Two of these rods, one on each side, hold the front and rear rockers of a robot's lift parallel, so that its deck stays level. Each joins two 20 mm pins 425 mm apart, through flanged dry bushes of 23 mm outside diameter with a 1.5 mm flange, and has 15.5 mm of width between the faces beside it at both ends; the pull reaches 7 kN with the lift raised, a slight push can occur, and the rockers swing through 39°. It runs indoors without grease, and the yearly need is 1,000.

The rod mostly pulls, so a flat bar with two eyes is enough. It is laser cut from 12 mm S355, and both bush seats are bored in one set-up, because their distance decides whether the deck stays level.

With the 1.5 mm flange, 12 mm of plate leaves 1 mm free on each side of the 15.5 mm space. The bar is 16 mm high: 7,000 N / 192 mm² is 36 MPa. The eyes have 17 mm radius, which leaves 5.5 mm round the bush. Less the chamfers, that is about 127 mm², or 55 MPa, the highest plain stress in the rod. Radii of 15 mm lead from bar to eye.

Both faces of each seat have a 1.5 mm chamfer, which clears the radius under the bush's flange. It also lets the bush go in from either side.

The model, in CadQuery:

```python
"""Tie rod."""

import cadquery as cq

BUSH_D = 23
BUSH_LEAD = 1.5  # the seat's chamfer takes the radius under the flange
PLATE_T = 12
SPAN = 425
LEG_R = 17


def bone(length, eye, waist):
    """Two eyes on the X axis, joined by a narrower bar."""
    bar = (
        cq.Workplane("XY")
        .center(length / 2, 0)
        .rect(length, waist)
        .extrude(PLATE_T)
    )
    return (
        cq.Workplane("XY")
        .pushPoints([(0, 0), (length, 0)])
        .circle(eye)
        .extrude(PLATE_T)
        .union(bar)
        .edges("|Z")
        .filter(lambda e: abs(abs(e.Center().y) - waist / 2) < 0.01)
        .fillet(15)
    )


result = (
    bone(SPAN, LEG_R, 16)
    .faces(">Z")
    .workplane(origin=(0, 0, PLATE_T))
    .pushPoints([(0, 0), (SPAN, 0)])
    .hole(BUSH_D)
    .edges(cq.selectors.RadiusNthSelector(0))
    .chamfer(BUSH_LEAD)
)
```
